This shaft carries the undriven wheel of a rover's track, and must also take a tyred wheel when the customer removes the tracks. All positions are from the rover's middle plane, outward.

- Two 12 × 28 × 8 ball bearings, from 42 and from 72.7 mm.
- A lip seal for 12 mm, at 86.5 to 91.5 mm.
- The track wheel's hub, bore 12 H7, from 93 to 120 mm. Across its inner end runs a slot 4.25 mm wide and 4 deep, by which hub and shaft turn together. A wave washer outside it needs 0.7 mm.
- The tyred wheel: bore 12 mm, 4 mm key centred at 171 mm, 6 mm pilot from 180 to 195 mm.

Worst load: 250 N upward at 190 mm, while turning. Mud and water reach everything outside the seal. Make 600 a year.

Outside the seal the shaft is wet, and under the seal's lip it must be hard. Hardened 420 stainless gives both. It is turned, milled, hardened and ground.

A 16 mm collar fills the 22.7 mm between the bearings and takes side loads. The journals are 12.005 mm for the inner rings. The stub is 0.03 mm under 12, so that wheels slide on by hand.

A 4 mm cross hole at 95 mm takes a pin for the hub's slot. A stainless split clamp collar of 12 mm bore, set on the plain stub at 120.7 mm, holds the washer and leaves it its 0.7 mm. Further out are a keyseat 14 mm long and 2.5 deep, and the 6 mm tip.

With a plain tip, nothing on the shaft would keep the tyred wheel from sliding off again: the stub is a slide fit, and the key carries only torque. So the end of the tip has an M3 thread 8 mm deep, cut before hardening, for a screw and a 9 mm washer that covers the wheel's pilot bore.

The cross hole has the highest plain bending stress. With 250 N acting 95 mm away, the bending moment is 23,750 N mm on about 74 mm³. That makes 323 MPa, well below the yield of hardened 420; fatigue at the hole's edge is to be tested.

A clip groove for the washer, 9 mm across its floor, would be too weak for a turning load. With 250 N acting 69.3 mm away, it would bear 17,325 N mm on 71.6 mm³, or 242 MPa, and its sharp corners would raise that four to five times, to 970 MPa or more. Hardened 420 bears some 700 MPa in reversed bending at best, and less when wet. So the washer has the clamp collar, which needs no groove; the full stub there takes 103 MPa.

The part in FreeCAD (millimetres):

```python
"""Idler axle. Its inner end, 42 mm from the rover's middle plane, is at z = 0, and z runs outward."""

import FreeCAD as App
import Part
from FreeCAD import Vector

TRACK_AT = 112.5
HUB_FLOOR = -15.5
AXLE_D, AXLE_FROM, COLLAR_D = 12, 42, 16
STUB_AT, TIP_D, TIP_AT = 180, 6, 195
STUB_SEAT = (164, 178)  # keyseat for a DIN 6885 key 4 x 4, for the tyres of the wheeled version
PIN_D = 4
PIN_AT = TRACK_AT + HUB_FLOOR - PIN_D / 2
END_PLAY = 0.3
K5 = 0.005
SLIP = 0.03
TAP_D, TAP_DEEP = 3, 8  # M3 in the tip, cut before hardening, for the screw that holds a tyred wheel
TAP_CORE, TAP_FLOOR, TAP_POINT = 2.5, 9.25, 9.7  # its pilot, with the drill's point
FLOOR_AT = 50
FRAME_AT = 73
AXLE_BEARING = (12, 28, 8)
OUTER_BEARING_AT, JOURNAL_TO = FRAME_AT - END_PLAY, FRAME_AT + AXLE_BEARING[2]


def half_section(profile):
    """The face to revolve about z, from (diameter, z) points."""
    points = [Vector(d / 2, 0, z) for d, z in profile]
    return Part.Face(Part.makePolygon(points + points[:1]))


def revolved(profile):
    return half_section(profile).revolve(Vector(0, 0, 0), Vector(0, 0, 1), 360)


def keyseat(d, key, z):
    """The outline of a keyseat's floor, on +x of a shaft."""
    x, r = d / 2 - key[2], key[0] / 2
    low, high = z - key[1] / 2, z + key[1] / 2
    a, b = Vector(x, -r, low + r), Vector(x, -r, high - r)
    c, d = Vector(x, r, high - r), Vector(x, r, low + r)
    edges = [
        Part.LineSegment(a, b).toShape(),
        Part.Arc(b, Vector(x, 0, high), c).toShape(),
        Part.LineSegment(c, d).toShape(),
        Part.Arc(d, Vector(x, 0, low), a).toShape(),
    ]
    return Part.Face(Part.Wire(edges))


def middle(span):
    return sum(span) / 2


def width(span):
    return span[1] - span[0]


def axle_profile():
    """(diameter, distance from the middle of the hull), from the inner end outward."""
    journal, stub = AXLE_D + K5, AXLE_D - SLIP
    return [(AXLE_D - 1, AXLE_FROM), (journal, AXLE_FROM + 0.5), (journal, FLOOR_AT), (COLLAR_D, FLOOR_AT),
            (COLLAR_D, OUTER_BEARING_AT), (journal, OUTER_BEARING_AT), (journal, JOURNAL_TO), (stub, JOURNAL_TO + 1), (stub, STUB_AT - 1), (AXLE_D - 1, STUB_AT),
            (TIP_D, STUB_AT), (TIP_D, TIP_AT - 0.5), (TIP_D - 1, TIP_AT)]


STUB_KEY = (4, width(STUB_SEAT), 2.5)

axle = revolved([(0, 0), *((d, at - AXLE_FROM) for d, at in axle_profile()), (0, TIP_AT - AXLE_FROM)])

# The stub has no clip groove, which would break in fatigue: a clamp collar holds the wave washer.
tap = revolved([(0, 0), (TAP_D, 0), (TAP_D, -TAP_DEEP), (TAP_CORE, -TAP_DEEP), (TAP_CORE, -TAP_FLOOR), (0, -TAP_POINT)])
axle = axle.cut(tap.translated(Vector(0, 0, TIP_AT - AXLE_FROM)))

pin_hole = Part.makeCylinder(PIN_D / 2, COLLAR_D, Vector(-COLLAR_D / 2, 0, PIN_AT - AXLE_FROM), Vector(1, 0, 0))
axle = axle.cut(pin_hole)

stub_keyseat = keyseat(AXLE_D, STUB_KEY, middle(STUB_SEAT) - AXLE_FROM).extrude(Vector(AXLE_D, 0, 0))
axle = axle.cut(stub_keyseat)

result = axle
Part.show(result)
```
